To reset a panel meter's zero, a 1.5 mm pin travels round a circle of 1 mm radius whose centre lies 6.5 mm from the pointer's axis. This part turns that motion into a small rocking about the axis and carries the outer end of a hairspring with it. It pivots on a 4 mm shoulder, held by a light spring washer of 7 mm diameter. Measured from its front face, the hairspring lies 3.6 to 4.1 mm behind, its outer turn ending at 4.2 mm radius on the side away from the pin. A fixed bridge 7.2 mm wide stands between, centred on the axis. The spring is soldered on and carries 10 mA. Annual quantity: 30,000.

The spring needs a solderable, conducting anchor, and the pin needs a slot, so one piece of 0.3 mm brass strip does both. It comes off a progressive die.

A 7.2 mm ring with a 4.2 mm hole turns on the shoulder and gives the spring washer its full seat. The tail is 4 mm wide and reaches 9 mm from the axis. Its slot is 1.8 mm wide, open at the end, and starts 4 mm from the axis. The pin's edges reach from 4.75 to 8.25 mm, so it neither hits the root nor leaves the slot. The 0.15 mm of play each side costs some adjustment but keeps the pin from binding.

Opposite the tail, a 1.4 mm tab bends back past the bridge. Its inner face is at 4.2 mm radius, where the spring ends, and its 4.2 mm height just covers the spring. The pin rocks the fork almost 9° each way before play, and the tab still clears the bridge.

The part in OpenSCAD (millimetres):

```openscad
// Zero fork, drawn face down: z = 0 is its front face, and +z points back towards the hairspring.

$fn = 96;
eps = 0.01;

ANCHOR_R = 4.2;

STRIP_T = 0.3;
RING_D = 7.2;
TAB_W = 1.4;
TAB_H = 4.2;

FORK_HOLE = 4.2;
FORK_W = 4;
FORK_L = 9;
FORK_ROOT = 4;
FORK_SLOT = 1.8;

function arc(c, r, from, to, steps = 24) =
    [for (i = [0:steps])
        let (a = from + (to - from) * i / steps)
        c + r * [cos(a), sin(a)]];

// A tab along +y, bent up at an inner radius of one thickness; its inner face lies at reach.
module upturn(width, t, reach, height) {
    bend = [reach - t, 2 * t];
    rotate([90, 0, 90])
        linear_extrude(width, center = true)
            polygon(concat(
                [[0, 0]],
                arc(bend, 2 * t, -90, 0),
                [[reach + t, height], [reach, height]],
                arc(bend, t, 0, -90),
                [[0, t]]
            ));
}

// A ring with an upturned tab on +y, and the 2D outline of a tail as its child.
module lug(ring, hole, t, width, reach, height) {
    difference() {
        union() {
            linear_extrude(t) {
                circle(d = ring);
                children();
            }
            upturn(width, t, reach, height);
        }
        translate([0, 0, -eps])
            cylinder(d = hole, h = t + 2 * eps);
    }
}

module tines() {
    slot_end = FORK_L - FORK_ROOT - FORK_SLOT / 2;
    difference() {
        translate([0, -FORK_L / 2])
            offset(r = 0.5)
                offset(delta = -0.5)
                    square([FORK_W, FORK_L], center = true);
        hull()
            for (y = [-slot_end, slot_end])
                translate([0, y - FORK_L])
                    circle(d = FORK_SLOT);
    }
}

lug(RING_D, FORK_HOLE, STRIP_T, TAB_W, ANCHOR_R, TAB_H)
    tines();
```
